Each arm of our lifter's frame has a 45° crank in the horizontal plane. This is the inner half, which plugs into the frame's centre; the outer half is 60 × 60 × 4 mm square steel tube.

Measure inward from the knee, where the two centre lines meet. The centre's socket is 61 mm square inside. Its top and bottom plates begin at 15 mm, its side walls run from 22 to 122 mm, and a 14 mm pin crosses it horizontally at 71 mm. The arm must come out when the pin is drawn.

The load acts on the outer half, 127.5 mm beyond the knee. Count on 2.45 kN, which is twice the rated share. The yearly need is 240, for outdoor use.

A 61 mm socket and a 60 mm tube on the other side of the knee point to the same section, 60 × 60 × 4 in S355. It slides in with 1 mm of play, and the two halves meet wall to wall for a butt weld.

The end at the knee is mitred at 22.5°, half the crank, so both cut faces are alike. From the knee the stub is 120 mm long on its centre line, which uses nearly the whole socket wall and stops 2 mm short of its end. The long seat carries the bending, and the pin mainly keeps the arm from sliding out. Its hole is 14.25 mm, at 71 mm.

From the socket's mouth to the load is about 139 mm. So 2.45 kN gives 340 N·m, and with a section modulus of about 15 cm³ that is 23 MPa. The work is two saw cuts and one drilling.

The model, in FreeCAD:

```python
"""Frame stub."""

import FreeCAD as App
import Part
from FreeCAD import Vector
from math import radians, tan

TUBE, TUBE_WALL, TUBE_R = 60, 4, 6
CRANK = 45
STUB_L = 120
SOCKET_PIN = 71
PIN_HOLE = 14.25


def square_bar(size, r, start, end):
    bar = Part.makeBox(end - start, size, size, Vector(start, -size / 2, -size / 2))
    if r > 0:
        long_edges = [e for e in bar.Edges if abs(e.Vertexes[0].X - e.Vertexes[1].X) > 1e-6]
        bar = bar.makeFillet(r, long_edges)
    return bar


def square_tube(size, wall, r, start, end):
    outer = square_bar(size, r, start, end)
    inner = square_bar(size - 2 * wall, r - wall, start, end)
    return outer.cut(inner)


length = STUB_L
pin = SOCKET_PIN

tube = square_tube(TUBE, TUBE_WALL, TUBE_R, -length, length)

# The mitre leans half the crank angle, through the origin
lean = TUBE * tan(radians(CRANK / 2))
keep = Part.Face(Part.makePolygon([
    Vector(-lean, -TUBE, -TUBE),
    Vector(2 * length, -TUBE, -TUBE),
    Vector(2 * length, TUBE, -TUBE),
    Vector(lean, TUBE, -TUBE),
    Vector(-lean, -TUBE, -TUBE),
])).extrude(Vector(0, 0, 2 * TUBE))
stub = tube.common(keep)

hole = Part.makeCylinder(PIN_HOLE / 2, 2 * TUBE, Vector(pin, -TUBE, 0), Vector(0, 1, 0))

result = stub.cut(hole).removeSplitter()
Part.show(result)
```
